The nose camera of the drone tilts in a frame that slides up into a recess in the hull. We need that frame, 100 a year. Datum: the middle of the tilt axis, y rearward, z up. The recess is 76 mm wide, open in front and below, with its back at y 38 and its roof at z 42. Self-tapping 2.9 mm screws come down through the roof at x ±34, y −6 and 24. M4 screws from the belly rails come up at x ±31, y 51, z −30. The head is 46 mm wide and weighs 80 g; its lens hood sweeps a radius of 37.3 mm, from 15 degrees up to 90 down. It turns on two 9 mm hubs pushed in from outside. Their 21 mm flanges bear 28.5 either side of the centre, each with two 2.2 mm screws, 7.5 above and below the axis. Landings reach 8 g.

The frame needs bearings, screw bosses and open sides in one light piece, so I sinter it upright in PA12.

It is 75 mm wide, which leaves 0.5 mm a side in the recess. The side frames are 7 mm thick, enough to take the roof screws in 2.3 mm pilots, 9 mm deep. Large windows in them save weight and let leads out.

Inside them stand two cheeks, 5 mm thick, whose outer faces carry the hub flanges at 28.5 mm. Their inner faces are at 23.5 mm, half a millimetre from the head. They widen upward into a 3 mm top plate. Its underside lies 39 mm above the axis, and the hood reaches only 27 mm when it looks 15 degrees up.

Low bars join the sides in front and behind. The front one crosses the camera's view near 67 degrees down, which is the price of a frame that is closed below. At the back, two ears take the rail screws. Nylon threads would wear there, so the ears have 5 mm holes, 8 mm deep, for brass M4 inserts.

CAD program (CadQuery, mm):

```python
"""Cradle, in the drone's coordinates: the middle of the tilt axis lies at (0, -266, 321), with y rearward and z up."""

import cadquery as cq

PILOT = {2.2: 1.7, 2.9: 2.3, 3.5: 2.8}
INSERT_L = 8  # M4 brass heat-set inserts, in holes of d + 1
PRINT_PLAY = 0.3
NOSE_Y = -290
KEEL_Z = 291
RAIL_X = 44
HANGER_SCREW = 13
KEEL_SCREW_X = RAIL_X - HANGER_SCREW
CRADLE_HANGER_Y = -215
PIVOT_Y, PIVOT_Z = -266, 321
POCKET_BACK = -228
POCKET_TOP = 363
CRADLE_HALF, CRADLE_BAR, CRADLE_LOW, CRADLE_BACK, CRADLE_SCREW_YS = 37.5, 7, 268, -222, (-272, -242)
HEAD_W = 46
CHEEK_GAP, CHEEK_T, CHEEK_D = 0.5, 5, 24
HUB_D = 9
HUB_SCREW_R = 7.5
HUB_X = HEAD_W / 2 + CHEEK_GAP + CHEEK_T


def block(xs, ys, zs):
    return cq.Workplane("XY", origin=(xs[0], ys[0], zs[0])).box(xs[1] - xs[0], ys[1] - ys[0], zs[1] - zs[0], centered=False)


CRADLE_SCREWS = [(CRADLE_HALF - CRADLE_BAR / 2, y) for y in CRADLE_SCREW_YS]
PIVOT = (0, PIVOT_Y, PIVOT_Z)
CRADLE_EAR_TOP = KEEL_Z + INSERT_L


def make_cradle():
    inner, back = CRADLE_HALF - CRADLE_BAR, POCKET_BACK - PRINT_PLAY

    side = (
        cq.Workplane("YZ", origin=(inner, 0, 0))
        .polyline([(NOSE_Y, POCKET_TOP), (NOSE_Y, CRADLE_LOW), (CRADLE_BACK, CRADLE_LOW), (CRADLE_BACK, KEEL_Z), (CRADLE_HANGER_Y + 5, KEEL_Z),
                   (CRADLE_HANGER_Y + 5, CRADLE_EAR_TOP), (back, CRADLE_EAR_TOP), (back, POCKET_TOP)])
        .close()
        .extrude(CRADLE_BAR)
        .edges("|X and <Y and <Z")
        .fillet(3)
    )
    window = (
        cq.Workplane("YZ", origin=(inner, (NOSE_Y + back) / 2 + 1, (CRADLE_LOW + POCKET_TOP) / 2 - 2))
        .rect(back - NOSE_Y - 2 * CRADLE_BAR + 2, POCKET_TOP - CRADLE_LOW - 2 * CRADLE_BAR)
        .extrude(CRADLE_BAR)
        .edges("|X")
        .fillet(3)
    )

    cheek = (  # cheek that carries the hub
        cq.Workplane("YZ", origin=(HUB_X - CHEEK_T, 0, 0))
        .moveTo(PIVOT_Y - CHEEK_D / 2, PIVOT_Z)
        .threePointArc((PIVOT_Y, PIVOT_Z - CHEEK_D / 2), (PIVOT_Y + CHEEK_D / 2, PIVOT_Z))
        .lineTo(PIVOT_Y + 2 * CHEEK_D / 2, POCKET_TOP)
        .lineTo(PIVOT_Y - CHEEK_D / 2, POCKET_TOP)
        .close()
        .extrude(CHEEK_T)
    )

    cradle = (
        side.cut(window)
        .union(block((0, inner), (NOSE_Y + CRADLE_BAR, back), (POCKET_TOP - 3, POCKET_TOP)))
        .union(cheek)
        .union(block((0, inner), (NOSE_Y, NOSE_Y + 5), (CRADLE_LOW, CRADLE_LOW + 5)))
        .union(block((0, inner), (CRADLE_BACK - 3, CRADLE_BACK), (CRADLE_LOW, CRADLE_EAR_TOP)))
        .union(block((KEEL_SCREW_X - 5, inner), (CRADLE_BACK, CRADLE_HANGER_Y + 5), (KEEL_Z, CRADLE_EAR_TOP)))
    )

    keel_screw = cq.Workplane("XY", origin=(KEEL_SCREW_X, CRADLE_HANGER_Y, KEEL_Z)).circle(5 / 2).extrude(INSERT_L)
    hub = cq.Workplane("YZ", origin=PIVOT).circle((HUB_D + PRINT_PLAY) / 2).extrude(HUB_X)
    hub_screws = (
        cq.Workplane("YZ", origin=PIVOT)
        .pushPoints([(0, HUB_SCREW_R), (0, -HUB_SCREW_R)])
        .circle(PILOT[2.2] / 2)
        .extrude(HUB_X)
    )
    top_screws = (
        cq.Workplane("XY", origin=(0, 0, POCKET_TOP))
        .pushPoints(CRADLE_SCREWS)
        .circle(PILOT[2.9] / 2)
        .extrude(-9)
    )
    cradle = cradle.cut(keel_screw).cut(hub).cut(hub_screws).cut(top_screws)

    return cradle.mirror("YZ", union=True)


result = make_cradle()
```
